One phase of a motor has four coils in parallel. This conductor feeds them from a single lead.

1. Home: a groove in an insulating ring, 33.5 mm radius, 1 mm wide, 4 mm deep. A 7° dam crosses it; angles count from 0.5° past the dam, clockwise as seen from the groove's open side, heights from the groove's floor.
2. Coil ends, 0.45 mm enamelled wire, arrive at 77°, 167°, 257° and 347°, and cross the groove at a height of 6.25 mm.
3. The lead, a 1.5 mm² stranded conductor, crosses at 186°, at a height of 10.8 mm.
4. All joints are fused by electrodes from the open side.
5. Current in the lead: 3.6 A continuous, 21 A peak. Temperature up to 155 °C.
6. We need 3,000 a year.

The lead lands between the second and third coil, so the current splits and each half of the hoop feeds two coils. At peak that is 10.5 A through 0.8 x 3 mm of copper, or 4.4 A/mm² for short moments.

I laser-cut a flat strip with its tangs and roll it through 352°. Standing on edge, it bends across its thin side and drops into the groove, where the dam keeps it from turning.

Two kinds of tang follow from the two wires. Four are 3 mm wide and 8 mm high, with a fork 0.8 mm wide for a coil's end. The fifth is 4 mm wide and 12.6 mm high. Its fork is 1.6 mm wide and 2.8 mm deep, so it reaches the lead and holds the strands together. The height difference also keeps the thick lead above the coil joints while the electrodes work.

The part in FreeCAD (millimetres):

```python
"""Phase wire V. z = 0 is the groove's floor, and heights run toward -Z, the open side; angles run from +X by +Y."""

import FreeCAD as App
import Part
from FreeCAD import Vector
from math import acos, degrees

teeth = 12
bus_strip = 0.8
bus_width = 3
bus_start = 271
bus_sweep = 352
bus_radii = {name: 28.5 + 2.5 * k for k, name in enumerate(("star", "U", "V", "W"))}
coil_tang, lead_tang = (3, 8, 0.8, 2), (4, 12.6, 1.6, 2.8)  # width and height, then those of the fork
star_end, phase_end = (27.3, -9), (37.7, 3)  # where a coil's ends leave it: radius, angle from its tooth
tooth_angles = [(k + 0.5) * 360 / teeth for k in range(teeth)]
tooth_phases = ["WUV"[k % 3] for k in range(teeth)]
motor_plug_y = -4.2
phase_pitch = 6.35
phase_y = {phase: motor_plug_y + k * phase_pitch for k, phase in zip((-1, 0, 1), "UVW")}


def coil_leads():
    """Each coil's two ends: the bus wire that it goes to, its radius and its angle."""
    return [(wire, radius, angle + turn) for angle, phase in zip(tooth_angles, tooth_phases) for wire, (radius, turn) in (("star", star_end), (phase, phase_end))]


def lead_angle(phase):
    """Where a phase wire passes under its lead."""
    return degrees(acos(phase_y[phase] / bus_radii[phase]))


def bus_tangs(name):
    """Each tang's angle from the hoop's start, and its sizes."""
    tangs = [(angle, coil_tang) for wire, _, angle in coil_leads() if wire == name] + ([(lead_angle(name), lead_tang)] if name in phase_y else [])
    return sorted(((angle - bus_start) % 360, sizes) for angle, sizes in tangs)


name = "V"

radius = bus_radii[name]
scrap = Part.makeCylinder(radius + 5, lead_tang[1], Vector(0, 0, -bus_width - lead_tang[1]))
for angle, (width, height, fork, depth) in bus_tangs(name):
    outline = [
        (-width / 2, 0),
        (-width / 2, -height),
        (-fork / 2, -height),
        (-fork / 2, depth - height),
        (fork / 2, depth - height),
        (fork / 2, -height),
        (width / 2, -height),
        (width / 2, 0),
        (-width / 2, 0),
    ]
    profile = Part.Face(Part.makePolygon([Vector(radius - bus_strip, y, z) for y, z in outline]))
    tang = profile.extrude(Vector(2 * bus_strip, 0, 0))
    tang.rotate(Vector(0, 0, 0), Vector(0, 0, 1), angle)
    scrap = scrap.cut(tang)

inner, outer = radius - bus_strip / 2, radius + bus_strip / 2
section = Part.Face(Part.makePolygon([
    Vector(inner, 0, -lead_tang[1]),
    Vector(outer, 0, -lead_tang[1]),
    Vector(outer, 0, 0),
    Vector(inner, 0, 0),
    Vector(inner, 0, -lead_tang[1]),
]))
hoop = section.revolve(Vector(0, 0, 0), Vector(0, 0, 1), bus_sweep)

result = hoop.cut(scrap).removeSplitter()
Part.show(result)
```
